Sheet steel is gripped through the floor of this part, by magnets that land on the inside. The datum is its underside. An aluminium housing comes down into it with an M66 x 1.5 thread from 15.5 to 5 mm, an O-ring 63 x 2 on a 63.6 mm seat above that, and a flat shoulder at 18.5 mm. The piston's rim, 51.2 to 55.5 mm in diameter with 0.5 mm of rubber, must land so that the magnets, 51 mm across with edges chamfered 0.5 mm, and 3.2 mm below the rim, stop 0.2 mm above the floor. Each 0.1 mm between magnets and sheet costs 30 N of the 530 N pull. Inside is 4 bar, and about 6 bar for an instant at landing, when a sheet lies underneath. A 60 x 2.5 rubber ring stands 0.1 mm proud below, and the face must not suck. 400 a year.

Pull asks for a thin floor and air pressure for a thick one. At 1.1 mm over a 52 mm diameter, 4 bar gives 0.75 x 0.4 x 26² / 1.1² = 168 MPa at the edge, below the 205 MPa yield of stainless 316. A 0.9 mm floor would reach 250 MPa. The 6 bar peak would overload a bare floor and needs the sheet's support, but it only arises when the magnets are pulled down by a sheet, which then backs the floor. Without a sheet the floor bears about 4 bar, as reckoned above, so the magnets may land without one.

The 316 is non-magnetic, so it doesn't short-circuit the magnets, and it stands up to sliding sheet. The cap is turned from bar.

The rim lands on a step at 4 mm, which is the floor plus 0.2 mm of clearance, 3.2 mm of magnet, less the 0.5 mm rubber. Floor, step and ring groove are held to ±0.03 mm.

The ring's groove is 2.4 mm deep. Two milled slots, 2.9 mm deep, pass under the ring to vent the face, and also take a face spanner.

The part in CadQuery (millimetres):

```python
"""Bottom cap."""

import cadquery as cq

EDGE = 0.5
CAP_D, CAP_H = 70, 18.5
CAP_THREAD = 66
FLOOR_T, FLOOR_D, FLOOR_R, CAP_STEP_Z = 1.1, 52, 1.2, 4  # the floor carries the release pressure at 130 MPa, 165 in its fillet; each 0.1 more costs 30 N of pull
CAP_MOUTH_D, CAP_MOUTH_L = 66.8, 4  # seat of the O-ring
RELIEF_W, RELIEF_OVER = 2.5, 0.4  # relief of the inside thread
RING, RING_GROOVE_W, RING_GROOVE_H = (60, 2.5), 3, 2.4  # contact ring in the underside, only 0.1 proud: at breakaway it lifts the sheet off the poles by that much
VENT_W, VENT_H, VENT_R = 3, 2.9, (28.5, 31.5)  # two slots pass under the ring, so the face can't suck; a face spanner's pins fit their inner ends


def sink(d, depth, z=CAP_H):
    """The tool for a flat-bottomed hole going down from that height."""
    return cq.Workplane("XY", origin=(0, 0, z)).circle(d / 2).extrude(-depth)


cap = (
    cq.Workplane("XY")
    .circle(CAP_D / 2)
    .extrude(CAP_H)
    .cut(sink(CAP_MOUTH_D, CAP_MOUTH_L))
    .cut(sink(CAP_THREAD, CAP_H - CAP_STEP_Z))
    .cut(sink(FLOOR_D, CAP_H - FLOOR_T))
    .cut(sink(CAP_THREAD + RELIEF_OVER, RELIEF_W, CAP_STEP_Z + RELIEF_W))
)
cap = cap.faces("<Z").edges().chamfer(EDGE)
cap = cap.faces(">Z").edges(cq.selectors.RadiusNthSelector(0)).chamfer(EDGE)
cap = cap.edges(
    cq.selectors.BoxSelector(
        (-FLOOR_D / 2 - 0.1, -FLOOR_D / 2 - 0.1, FLOOR_T - 0.1),
        (FLOOR_D / 2 + 0.1, FLOOR_D / 2 + 0.1, FLOOR_T + 0.1),
        boundingbox=True,
    )
).fillet(FLOOR_R)

# groove of the contact ring
groove = (
    cq.Workplane("XY")
    .circle(RING[0] / 2 + RING_GROOVE_W)
    .circle(RING[0] / 2)
    .extrude(RING_GROOVE_H)
)

# vents and spanner slots
vents = (
    cq.Workplane("XY")
    .pushPoints([(-sum(VENT_R) / 2, 0), (sum(VENT_R) / 2, 0)])
    .slot2D(VENT_R[1] - VENT_R[0] + VENT_W, VENT_W)
    .extrude(VENT_H)
)

result = cap.cut(groove).cut(vents)
```
